Where a drone's leg meets its landing skid, an M4 screw passes straight across the skid and pulls the leg's foot down onto it. The skid is a carbon tube of 16 mm outside and 14 mm bore, with 4.5 mm holes for the screw 130 mm from its end, and this piece sits inside the tube around the screw, so that tightening does not crush the 1 mm wall; the screw's head is 7.6 mm across. Each leg takes 75 N in a hard landing, outdoors and in light rain. The shop needs 400 a year.

A thin carbon ring squeezed across its diameter splits, so the bush has to fill the tube and carry the squeeze. It is a solid 6061 cylinder of 13.9 mm, which leaves 0.1 mm on the diameter for adhesive. The bond also stops it from wandering before the screw goes in, 130 mm from the open end.

A length of 12 mm, of which 11.2 mm between the chamfers has the full diameter, backs up the whole 7.6 mm screw head with 1.8 mm to spare on each side. Around the 4.5 mm cross hole 3.75 mm of metal remains at either end. The hole matches those in the tube, so the M4 passes freely even if the bush is bonded slightly askew.

Both ends are chamfered 0.4 mm to lead it into the tube without scraping off the adhesive. It is turned from bar, parted off and cross-drilled in a jig, then anodised, which keeps bare aluminium from touching damp carbon.

CAD program (OpenSCAD, mm):

```openscad
// Skid bush.

$fn = 96;

BOND = 0.1;  // on the diameter, for adhesive
LEAD_IN = 0.4;
M4_CLEAR = 4.5;
LEG_D = 16;
TUBE_WALL = 1;  // of legs and skids
BUSH_L = 12;  // inside the skid, round each screw
SPIGOT_D = LEG_D - 2 * TUBE_WALL - BOND;

module bush() {
    difference() {
        hull() {
            cylinder(h = BUSH_L, d = SPIGOT_D - 2 * LEAD_IN, center = true);
            cylinder(h = BUSH_L - 2 * LEAD_IN, d = SPIGOT_D, center = true);
        }
        rotate([90, 0, 0])
            cylinder(h = LEG_D, d = M4_CLEAR, center = true);
    }
}

bush();
```
